Inside a metal nose that forms an RJ45 jack's sides and roof, this part supplies the rest and carries the contacts. x from centre, y rearward, z up, mm.

- Nose: mouth at y −16.5, 12 wide, z 3.15–11.65, with a channel 9 wide down to z 1.95; shoulders at y −7.25 stop the part. Behind them it stays open 9 wide at z 3–11.65 and 12 wide at z 3.45–10.75. Sizes are at the mouth; the walls close in by 0.5° of draft.
- Plug: slides on a floor at z 4.8 and stops at y −8.45. Its nose, 6.1 wide and above z 9.1, goes up to 2.34 further.
- Contacts: eight at 1.02 pitch, 0.45 thick, z 2.9 to 8.1, loaded from the front. Their tails, 0.42 high with 0.06 barbs above and below, pass rearward with the top at z 5.15.
- Board: 1.0 thick, underside z 5.15, front edge y −6.0, 1.0 holes at x ±4.6, y −4.7.

Insulate the contacts from the metal below for 1,500 V. The tails are soldered in place. 200,000 a year; flame-retardant.

Eight fine slots and an insulating floor in one piece mean injection moulding, in flame-retardant PBT with 30 % glass. One slide from the front forms slots, pocket and tail holes together.

The contacts hang below the plug's floor, so a keel 8.7 wide fills the nose's channel and leaves 0.8 of plastic under them. The slots taper from 0.6 at the front to 0.51. The ribs between are only about half a millimetre thick, so they stand only 0.8 high. At the rear, each slot ramps into a hole 0.46 high, which grips 0.54 over the barbs until the tail is soldered.

The back wall stops the plug's body. Above the slots a pocket 2.4 deep takes its nose, closed by a hood with a 0.8 floor and back. The hood overhangs the board's edge by 0.75, so the board slides in under it.

Two arms carry 0.9 pegs through the board, heat-staked on top.

The model, in CadQuery:

```python
"""Jack insert."""

import cadquery as cq

DRAFT = 0.5
POCKET_DRAFT = 2
EDGE_R = 0.3
BELLY = 2.9
BOARD_T = 1.0
BOARD_Z = BELLY + 2.25
FRONT = -16.5
JACK_FLOOR = 4.8
JACK_ROOF = 11.65
TUNNEL_FLOOR = 3.15
CLIP_W = 6.6
CATCH_Y = -14.5
PLUG_STOP = CATCH_Y + 6.05
INSERT_W, INSERT_END, INSERT_PLAY, INSERT_LIP, LIP_END = 11.7, PLUG_STOP + 1.2, 0.1, 4.05, -15.6
KEEL_W = 8.7
CHANNEL_LOW = 1.95
COMB_W, COMB_FLOOR, COMB_TOP, COMB_DRAFT = 0.6, 2.85, 8.3, 0.25  # the slots run out through the lip, to let the contacts in
POCKET_LOW, POCKET_END = COMB_TOP + 0.8, PLUG_STOP + 2.4  # for the plug's nose, 6.1 wide and up to 2.34 beyond its stop
HOOD_W, HOOD_T, HOOD_TAPER = 8.6, 0.8, 12  # closes that pocket against the board's room
RIB_H = 0.8  # the ribs between the slots are thinner than a wall and fill only this far, so the contacts show
ANCHOR_L, ARM_L, ARM_T, DOWEL_X, DOWEL_Y, DOWEL_HOLE = 1.2, 3.5, 1.2, 4.6, -4.7, 1
CONTACTS = 8
CONTACT_PITCH = 1.02
TAIL_T = 0.42
HINGE_Z = 2.1
PEG_RIM = 0.25
PEG_HEAD_T = 0.3


def pegs(pitch, diameter, grip, staked):
    """Two pegs up through what they hold; staking spreads each end into a head of the same volume."""
    head = diameter + 2 * PEG_RIM
    length = grip + (0 if staked else PEG_HEAD_T * (head / diameter) ** 2)
    pair = cq.Workplane("XY").rarray(pitch, 1, 2, 1).circle(diameter / 2).extrude(length)
    if staked:
        heads = cq.Workplane("XY", origin=(0, 0, grip)).rarray(pitch, 1, 2, 1).circle(head / 2).extrude(PEG_HEAD_T)
        pair = pair.union(heads)
    return pair


def comb():
    """The insert's eight slots; each runs over a ramp into the hole that grips a contact's tail."""
    back, mouth, rear, low, high = INSERT_END + 0.15, INSERT_END + 0.35, INSERT_END + ANCHOR_L, BOARD_Z - TAIL_T - 0.02, BOARD_Z + 0.02
    profile = (
        cq.Workplane("YZ")
        .polyline([(FRONT, COMB_FLOOR), (PLUG_STOP + 0.15, COMB_FLOOR), (mouth, low), (rear, low), (rear, high), (mouth, high),
                   (back, high + 0.15), (back, COMB_TOP), (FRONT, COMB_TOP)])
        .close()
        .extrude(KEEL_W, both=True)
    )
    teeth = (
        cq.Workplane("XY", origin=(0, (FRONT + rear) / 2, 0))
        .placeSketch(cq.Sketch().rarray(CONTACT_PITCH, 1, CONTACTS, 1).trapezoid(COMB_W, rear - FRONT, 90 - COMB_DRAFT))
        .extrude(COMB_TOP)
    )
    window = (
        cq.Workplane("YZ")
        .polyline([(FRONT, COMB_FLOOR + RIB_H), (PLUG_STOP - 0.25, COMB_FLOOR + RIB_H), (back - RIB_H, low), (back - RIB_H, COMB_TOP - RIB_H),
                   (FRONT, COMB_TOP - RIB_H)])
        .close()
        .extrude((CONTACTS - 1) * CONTACT_PITCH / 2, both=True)
    )
    return profile.intersect(teeth).union(window)


staked = True

low, top, half = TUNNEL_FLOOR + INSERT_PLAY, JACK_ROOF - 2 * INSERT_PLAY, INSERT_W / 2
keel = cq.Workplane("XY", origin=(0, FRONT + 0.05, CHANNEL_LOW + INSERT_PLAY)).box(
    KEEL_W, INSERT_END - FRONT - 0.05, TUNNEL_FLOOR - CHANNEL_LOW, centered=(True, False, False)
)
insert = (
    cq.Workplane("YZ")
    .polyline([(FRONT + 0.05, low), (INSERT_END, low), (INSERT_END, top), (PLUG_STOP + 0.1, top), (PLUG_STOP, JACK_FLOOR),
               (LIP_END + 0.5, JACK_FLOOR), (LIP_END, INSERT_LIP), (FRONT + 0.05, INSERT_LIP)])
    .close()
    .extrude(half, both=True)
    .union(keel)
    .edges("|Y")
    .filter(lambda e: e.Center().z < HINGE_Z + 0.2 or (e.Center().z < low + 0.1 and abs(e.Center().x) > half - 0.1))
    .chamfer(0.2)
)

# The pocket for the plug's nose and the root of its clip, in a hood behind the back wall
hood_l = POCKET_END - INSERT_END + 2 * HOOD_T
hood = (
    cq.Workplane("XY", origin=(0, INSERT_END - HOOD_T + hood_l / 2, COMB_TOP))
    .placeSketch(cq.Sketch().trapezoid(HOOD_W, hood_l, 90 - HOOD_TAPER))
    .extrude(top - COMB_TOP, taper=DRAFT)
)
pocket = (
    cq.Workplane("XY", origin=(0, (PLUG_STOP + POCKET_END) / 2, POCKET_LOW))
    .placeSketch(cq.Sketch().trapezoid(CLIP_W, POCKET_END - PLUG_STOP, 90 - POCKET_DRAFT).vertices(">Y").fillet(EDGE_R))
    .extrude(top)
)
insert = insert.union(hood).cut(pocket)

# The bar that grips the contacts' barbs, and two arms whose pegs are heat-staked over the board
bar_low = low + INSERT_PLAY
bar = (
    cq.Workplane("XY", origin=(0, INSERT_END, bar_low))
    .box(KEEL_W, ANCHOR_L, BOARD_Z - bar_low, centered=(True, False, False))
    .union(
        cq.Workplane("XY", origin=(0, INSERT_END, BOARD_Z - ARM_T))
        .box(2 * (half - 0.1), ANCHOR_L, POCKET_LOW - BOARD_Z + ARM_T, centered=(True, False, False))
    )
)
insert = insert.union(bar).cut(comb())

arm_x = CONTACTS * CONTACT_PITCH / 2
arm = cq.Workplane("XY", origin=(arm_x, INSERT_END, BOARD_Z - ARM_T)).box(half - 0.1 - arm_x, ARM_L, ARM_T, centered=False)
insert = (
    insert.union(arm)
    .union(arm.mirror("YZ"))
    .union(pegs(2 * DOWEL_X, DOWEL_HOLE - 0.1, BOARD_T, staked).translate((0, DOWEL_Y, BOARD_Z)))
)

result = insert
```
